Each side of a welded machine cabinet has an opening to be closed for good.

Requirements:
- The opening is 700 mm long and 550 mm high, between 40 mm square steel tubes.
- The outside should be flush with the tubes' outer faces.
- Drawer-runner bars cross the inside, 35 mm in from that outer face.
- The cabinet's floor sheet lies on the bottom tube, and its edge is 20 mm in from that outer face.
- The machine's table can jerk the cabinet top fore and aft with 2,100 N. The two sides share it, so each should help to brace the frame against 1,050 N.
- Students' knees and bags knock against it. The air is dry, with glass-fibre dust.
- 200 are needed a year.

A flat sheet would have only its thin edge to join to the tubes and would drum. I fold a shallow tray from 1.5 mm DC01 instead, laser cut, with all four edges turned inward by 15 mm. The edges stiffen the face and lie along the tubes for welding. They also leave 20 mm to the runner bars and 5 mm to the floor sheet.

The tray measures 698 x 548 mm, which leaves a nominal 1 mm a side for the weld to fill. A folded tray can come out 0.5 mm over and a welded frame 1 mm under, and 2 mm in all covers those 1.5 mm. A close fit of 0.05 mm a side would fall 1.4 mm short, and many trays would not enter the opening. Its corners are relieved so that the folds do not collide.

Welded in, it braces the side. Spread along the 698 mm length, 1,050 N gives 1,050 / (698 x 1.5) = 1 MPa of shear, so the sheet is chosen for knocks and welding.

The model, in FreeCAD:

```python
"""Side panel, lying on its outer face: that face is at z = 0, z runs into the cabinet, and y is the panel's height."""

import math

import FreeCAD as App
import Part
from FreeCAD import Vector

UP = Vector(0, 0, 1)
SHEET = 1.5
CAB_D = 780
CAB_H = 630
TUBE = 40
CLEAR_D = CAB_D - 2 * TUBE
CLEAR_H = CAB_H - 2 * TUBE
PANEL_DEEP, WELD_GAP = 15, 1  # the gap on each side takes up the errors of tray and frame, and the weld fills it


def pair(span, middle=0):
    return (middle - span / 2, middle + span / 2)


def block(xs, ys, zs):
    """A box between these ranges."""
    return Part.makeBox(xs[1] - xs[0], ys[1] - ys[0], zs[1] - zs[0], Vector(xs[0], ys[0], zs[0]))


def folded(span, depth, width, t=SHEET):
    """A strip folded up at both ends, span long outside and width wide about the XZ plane."""
    y = -width / 2
    x = span / 2
    bend = x - 2 * t  # the bends' axes are at x = -bend and bend, z = 2 * t

    def line(x1, z1, x2, z2):
        return Part.LineSegment(Vector(x1, y, z1), Vector(x2, y, z2)).toShape()

    def arc(side, radius):
        d = radius * math.sqrt(0.5)
        return Part.Arc(
            Vector(side * (bend + radius), y, 2 * t),
            Vector(side * (bend + d), y, 2 * t - d),
            Vector(side * bend, y, 2 * t - radius),
        ).toShape()

    profile = Part.Wire([
        line(-x, depth, -x, 2 * t),
        arc(-1, 2 * t),
        line(-bend, 0, bend, 0),
        arc(1, 2 * t),
        line(x, 2 * t, x, depth),
        line(x, depth, x - t, depth),
        line(x - t, depth, x - t, 2 * t),
        arc(1, t),
        line(bend, t, -bend, t),
        arc(-1, t),
        line(-x + t, 2 * t, -x + t, depth),
        line(-x + t, depth, -x, depth),
    ])
    return Part.Face(profile).extrude(Vector(0, width, 0))


width = CLEAR_D - 2 * WELD_GAP
length = CLEAR_H - 2 * WELD_GAP
depth = PANEL_DEEP
t = SHEET

channels = []
for span, other, turn in ((width, length, 0), (length, width, 90)):
    strip = folded(span, depth, other - 4 * t, t)
    flanges = [block(pair(t, x), pair(other - 2 * t - 0.4), (2 * t, depth)) for x in pair(span - t)]
    channel = strip.multiFuse(flanges).removeSplitter()
    channels.append(channel.rotated(Vector(0, 0, 0), UP, turn))

result = channels[0].fuse(channels[1]).removeSplitter()
Part.show(result)
```
